The left flank of a tracked pool robot needs a skin that guards the track and shades the works from sun and knocks. From the robot's middle at floor level (x forward, y left, z up), it must clear a hull wall at y = 163, a track out to y = 189 that has to reach the floor, 94 mm rollers at x = ±172, z = 47, and keep in the rollers' loose axle pins, whose heads end at y = 202.4, and the front lid's hinge rod, which ends at y = 117.5 at x = 163, z = 141; it borders end panels along a seam from y = 100, z = 70 to y = 117, z = 127 and upright from there, a top frame whose rim leaves room behind it at (75, 193, 173) and (-66, 190, 200), and a handle guide of 102 x 30 mm centred at x = 0, z = 195, sloping 9 degrees down to the front. Two hull posts at x = ±103, y = 197 offer downward-facing 3.3 mm pilot holes at z = 47; the folded handle rests on the fender, and 30,000 are needed a year.

Sun and pool water point to ASA, moulded with a 2.8 mm wall. The cover runs in one piece from fender to fender, so the axle pins' heads are shut in behind it and need no clips of their own. The heads are 19 mm across, and at each head's edge toward the robot's end a plain wall would curve in to about y = 202.2 as the cover is lifted, and catch the head by 0.2 mm. So the inside is cut flat at y = 202.9 wherever it would come nearer, over a field 21 mm wide with round ends, from z = 36.5 up to z = 62.5: the cover goes on 5 mm low and is then lifted, so the heads must clear it there too. That gives 0.5 mm of play and leaves just under 2 mm of wall. Its lower edge is arched over the track, and openings at both ends clear the rollers.

Screws through the visible face would spoil it, so the top edge hooks in. Two fins inside reach to 0.2 mm from the hull wall and run on upward as tongues, 1.5 mm thick at the hull and 2 mm at the rim, that lap about 4 mm behind the top frame's rim. The cover is lifted into place, and two screws from below pass through lugs in the skirt into the hull's posts.

Gaps of 0.5 mm to the panels, the frame and the handle guide take up moulding tolerance. At the front, the cover's edge stands 0.4 mm off the end of the lid's hinge rod and shuts it in. A bevelled field on the flank stands out to y = 210.

The model, in build123d:

```python
"""Left cover."""

import math
from functools import cache
from build123d import *

DRAFT, WALL_DRAFT = 0.6, 0.52  # on ribs, bosses and bores; on long walls
SEAM = 0.5  # gap between two covers
CLEAR = {2.9: 3.3, 3.5: 3.9, 4.2: 4.6}
SKIN = [(18, 215, 215, 207, 16), (70, 213, 213, 206, 16), (86, 206, 206, 205, 14), (96, 197, 197, 204, 10), (108, 185, 185, 203, 6.5),
        (122, 176, 175, 203, 4.7), (141, 171, 168, 202, 3.9), (160, 168, 164, 201, 3.6), (180, 163, 160, 200, 3.5), (205, 150, 153, 197, 3.3),
        (225, 128, 141, 190, 3), (240, 101, 123, 177, 2.8), (251, 69, 94, 143, 2.6), (258, 32, 54, 80, 2.2), (260, 10, 22, 26, 2)]
SKIN_BOW = 0.02  # the ends fall back by this share toward the flanks
WALL = 2.8
TRIM_LINE = [(-230, 192), (-170, 193), (-110, 197), (-52, 200), (0, 194), (52, 182), (103, 163), (149, 153), (175, 149), (230, 148)]  # lower edge of the top frame: x, z
PANEL_SEAM = [(100, 70), (105, 91), (117, 127), (117, 215)]  # between an end panel and a side cover: y, z
ARCH = [(0, 92), (95, 91), (150, 88), (168, 86), (183, 84), (192, 79), (194, 70), (195, 0)]  # opening over a roller: y, z; its corner clears the stretched track's lugs; it falls 3 degrees along a fender, where the mould shuts
ARCH_X = 200
SKIRT_Z, SKIRT_END, SKIRT_R = 25, 216, 38
SKIRT_ARCH = [(-182, 24), (-130, 37), (-70, 41), (0, 37), (60, 31), (130, 24)]  # the skirt rises over the track: x, z
SWOOSH = [(-168, 46), (-172, 66), (-150, 87), (-108, 106), (-58, 117), (5, 113), (57, 98), (110, 79), (148, 56), (160, 33), (100, 31), (40, 42), (-25, 51), (-80, 53), (-130, 45)]  # raised flank: x, z
SWOOSH_Y = 210
GUIDE_Z, GUIDE_SLOPE, GUIDE_L, GUIDE_H = 195, 9, 102, 30
GUIDE_BACK = 186
GUIDE_RIM = 200
TRACK_OUT = 189
END_X = 118
SIDE_Y = 163
ROLLER_X, ROLLER_Z = 172, 47
HEAD_FLAT_Y, HEAD_FLAT_W, FIT_DROP = 202.9, 21, 5  # flats over the axle pins' heads, and how low the cover goes on before it is lifted
LUG_T = 3
SKIRT_SCREW, SKIRT_LUG_Z = (103, 197), 47  # driven upward between track and skirt
COVER_TONGUES, TONGUE_T, TONGUE_LAP = ((75, 173, 193.1), (-66, 200, 189.9)), 1.5, 3.5  # x, z at the seam, y of the face behind the top frame's rim


def tan(degrees):
    return math.tan(math.radians(degrees))


def polar(r, degrees):
    return r * math.cos(math.radians(degrees)), r * math.sin(math.radians(degrees))


def flank(y):
    """A plane y out from the middle on the right side, facing outward; it is drawn on in x and z."""
    return Plane.XZ.offset(y)


def shifted(points, by, closed=False):
    """A run of points moved sideways, to its left."""
    line, n = [Vector(*p) for p in points], len(points)
    ways = [(line[(k + 1) % n] - line[k - 1] if closed else line[min(k + 1, n - 1)] - line[max(k - 1, 0)]) for k in range(n)]
    return [(p.X - by * w.normalized().Y, p.Y + by * w.normalized().X) for p, w in zip(line, ways)]


def closed_curve(points, *corners):
    """A spline through the points, closed by straight lines over the corners."""
    back = [points[-1], *corners, points[0]]
    return Wire([Edge.make_spline([Vector(*p) for p in points]), *(Edge.make_line(a, b) for a, b in zip(back, back[1:]))])


def ruled(*sections):
    """A solid from wire to wire."""
    return Solid.make_loft(sections, ruled=True)


def block(length, width, height, r=0, draft=DRAFT, mode=Mode.ADD):
    """Adds a drafted block, rib or pocket on a foot of length x width with corners of radius r."""
    foot = Face.make_rect(length, width)
    foot = foot.fillet_2d(r, foot.vertices()) if r else foot
    solid = Solid.extrude_taper(foot, (0, 0, abs(height)), draft) if draft else Solid.extrude(foot, (0, 0, abs(height)))
    add(solid if height > 0 else solid.mirror(Plane.XY), mode=mode)


def skin_row(share):
    """The row of SKIN at a share of the way up, on curves that never overshoot."""
    steps = [math.hypot(b[0] - a[0], max(abs(v - u) for u, v in zip(a[1:4], b[1:4]))) for a, b in zip(SKIN, SKIN[1:])]
    rates = [[(v - u) / h for u, v in zip(a, b)] for a, b, h in zip(SKIN, SKIN[1:], steps)]
    slopes = [rates[0], *([2 * p * q / (p + q) if p * q > 0 else 0 for p, q in zip(a, b)] for a, b in zip(rates, rates[1:])), rates[-1]]
    s, k = share * sum(steps), 0
    while k < len(steps) - 1 and s > steps[k]:
        s, k = s - steps[k], k + 1
    t, h = s / steps[k], steps[k]
    return [(1 + 2 * t) * (1 - t) ** 2 * a + t * (1 - t) ** 2 * h * p + t * t * (3 - 2 * t) * b + t * t * (t - 1) * h * q for a, b, p, q in zip(SKIN[k], SKIN[k + 1], slopes[k], slopes[k + 1])]


def skin_point(row, turn):
    z, front, rear, half, n = row
    u, v = math.cos(turn), math.sin(turn)
    k = (abs(u) ** n + abs(v) ** n) ** (-1 / n)
    return Vector((front - rear) / 2 + (front + rear) / 2 * k * u * (1 - SKIN_BOW * (k * v) ** 2), half * k * v, z)


@cache
def skin_net(rings=26, spokes=48):
    """Points and outward normals of the skin, ring by ring; the points crowd at the corners."""
    turns = [math.pi + t + 0.16 * math.sin(4 * t) for t in (2 * math.pi * j / spokes for j in range(spokes))]
    net = []
    for i in range(rings):
        under, row, over = (skin_row(i / (rings - 1) + d) for d in (-0.01, 0, 0.01))
        net.append([(skin_point(row, t), (skin_point(row, t + 0.01) - skin_point(row, t - 0.01)).cross(skin_point(over, t) - skin_point(under, t)).normalized()) for t in turns])
    return net


@cache
def skin(inset=0.0):
    """The body as one solid, or what lies this far inside its surface."""
    rings = [[p - n * inset for p, n in ring] for ring in skin_net()]
    for k, z in ((0, SKIN[0][0] - inset), (-1, SKIN[-1][0] - inset)):
        rings[k] = [Vector(p.X, p.Y, z) for p in rings[k]]
    return Solid.make_loft([Wire([Edge.make_spline(ring, periodic=True, parameters=list(range(len(ring) + 1)))]) for ring in rings])


def below_trim(grow=0.0):
    """All under the top frame's lower edge, which rises 1.5 degrees toward the flanks."""
    rise = lambda y: (abs(y) - SWOOSH_Y) * tan(1.5) + grow
    return ruled(*(flank(y) * closed_curve([(x, z + rise(y)) for x, z in TRIM_LINE], (TRIM_LINE[-1][0], 0), (TRIM_LINE[0][0], 0)) for y in (-240, 0, 240)))


def between_covers(grow=0.0):
    """The strip of the skin that the end panels take; it widens inward."""
    def outline(x):
        side = [(y + grow + (ARCH_X - abs(x)) * tan(DRAFT), z) for y, z in PANEL_SEAM]
        return Plane.YZ.offset(x) * Wire.make_polygon(side + [(-y, z) for y, z in side[::-1]])
    return ruled(outline(-240), outline(0), outline(240))


def skirt_arch():
    """What the right cover leaves open over the track; its roof rises inward."""
    def outline(y):
        return flank(y) * closed_curve([(x, z + (SWOOSH_Y - y) * tan(1)) for x, z in SKIRT_ARCH], (SKIRT_ARCH[-1][0], 0), (SKIRT_ARCH[0][0], 0))
    return ruled(outline(TRACK_OUT), outline(SWOOSH_Y + 10))


def roller_arch(end):
    """The opening over the front (1) or rear (-1) roller; its roof rises inward."""
    def outline(x):
        rise, half = (ARCH_X - x) * tan(8), ARCH
        points = [(y, z + rise * (z > 0)) for y, z in half]
        left = [*Wire.make_polygon(points[:3], close=False).edges(), Edge.make_spline([Vector(*p) for p in points[2:-1]], [Vector(1, -0.1), Vector(0.03, -1)]), Edge.make_line(points[-2], points[-1])]
        return Plane.YZ.offset(end * x) * Wire([*left, *(e.mirror(Plane.YZ) for e in left), Edge.make_line(points[-1], (-points[-1][0], 0))])
    return ruled(outline(END_X), outline(240))


def swoosh(inset=0.0):
    """The raised flank of the right side cover, with its bevel."""
    def outline(y, grow):
        return flank(y) * Wire([Edge.make_spline([Vector(*p) for p in shifted(SWOOSH, grow, closed=True)], periodic=True, parameters=list(range(len(SWOOSH) + 1)))])
    return ruled(outline(SWOOSH_Y - 16 - inset, 16 - inset / 2), outline(SWOOSH_Y - inset, -inset / 2))


GUIDE = Location((0, 0, GUIDE_Z), (0, GUIDE_SLOPE, 0))  # the plane of both handle guides


def guide_window(grow, open_below=False):
    """The opening that the right side cover leaves for a pivot guide; that of the top frame flares downward."""
    def outline(y, more):
        centre, r, last = (GUIDE_L - GUIDE_H) / 2, GUIDE_H / 2 + more, GUIDE_SLOPE + 2 if open_below else -90
        top, middle, end = (Vector(centre, 0) + Vector(*polar(r, turn)) for turn in (90, (90 + last) / 2, last))
        foot = end + Vector(*polar(25, last - 90)) if open_below else end
        half = [Edge.make_three_point_arc(top, middle, end), *([Edge.make_line(end, foot)] if open_below else [])]
        return flank(y) * Wire([*half, *(e.mirror(Plane.YZ) for e in half), *(Edge.make_line(p, (-p.X, p.Y)) for p in (top, foot))])
    return ruled(outline(GUIDE_BACK - 6, grow + 0.3), outline(GUIDE_RIM + 6, grow - 0.1)).moved(GUIDE)


@cache
def cover_body(inset=0.0):
    return skin(inset) + swoosh(inset)


SKIRT_SCREWS = [(s * SKIRT_SCREW[0], -SKIRT_SCREW[1]) for s in (1, -1)]


def cover_lugs():
    """Two lugs inside the right cover's skirt, for its screws"""
    with BuildPart() as lugs:
        with Locations(flank(SKIRT_SCREW[1] - 5.5)), Locations(*((x, SKIRT_LUG_Z - LUG_T / 2) for x, _ in SKIRT_SCREWS)):
            block(13, LUG_T - 0.1, 20, draft=-WALL_DRAFT)
    return lugs.part


def cover_fins(tongues=False):
    """Two fins on which the right cover's top edge stands on the chassis; each runs on upward as a tongue behind the top frame's rim"""
    with BuildPart() as fins:
        for x, z, face in COVER_TONGUES:
            with Locations(flank(SIDE_Y + 0.2)), Locations((x, z)):
                block(TONGUE_T, 2 * TONGUE_LAP + 1, (face if tongues else SWOOSH_Y) - SIDE_Y - 0.2, draft=-WALL_DRAFT)
    return fins.part


def head_flats():
    """What is cut from the right cover's inside to clear the axle pins' heads, from where it goes on to where it stands"""
    with BuildPart() as flats:
        with Locations(flank(HEAD_FLAT_Y)), Locations(*((s * ROLLER_X, ROLLER_Z + FIT_DROP / 2) for s in (1, -1))):
            block(HEAD_FLAT_W, HEAD_FLAT_W + FIT_DROP, -4, r=HEAD_FLAT_W / 2 - 0.5, draft=-DRAFT)
    return flats.part


def skirt_pins():
    """The screw holes in the right cover's lugs."""
    return [Solid.make_cylinder(CLEAR[4.2] / 2, SKIRT_LUG_Z + 1, Plane((x, y, 0))) for x, y in SKIRT_SCREWS]


def cover_blank():
    """The right cover with its edges and its inside, before the skin shapes its outside."""
    with BuildPart() as blank:
        with BuildSketch(flank(PANEL_SEAM[0][0] - 5)) as skirt:
            with Locations((0, SKIRT_Z + 2)):
                Rectangle(2 * SKIRT_END - 4, 200, align=(Align.CENTER, Align.MIN))
            fillet(skirt.vertices().group_by(Axis.Y)[0], SKIRT_R - 4)
        extrude(amount=125, taper=-1)
        add(below_trim(-SEAM), mode=Mode.INTERSECT)
        for opening in (between_covers(SEAM), guide_window(SEAM), roller_arch(1), roller_arch(-1), skirt_arch()):
            add(opening, mode=Mode.SUBTRACT)
        add(cover_body(WALL) - [cover_lugs(), cover_fins()], mode=Mode.SUBTRACT)
        add(head_flats(), mode=Mode.SUBTRACT)
        add(cover_fins(tongues=True))
        add(skirt_pins(), mode=Mode.SUBTRACT)
    return blank.part


@cache
def make_right_cover():
    """Black flank with both fenders. It is lifted until its tongues lie behind the top frame, and screwed from below."""
    with BuildPart() as cover:
        add(cover_blank())
        add(cover_body(), mode=Mode.INTERSECT)
    return cover.part


result = mirror(make_right_cover(), Plane.XZ)
```
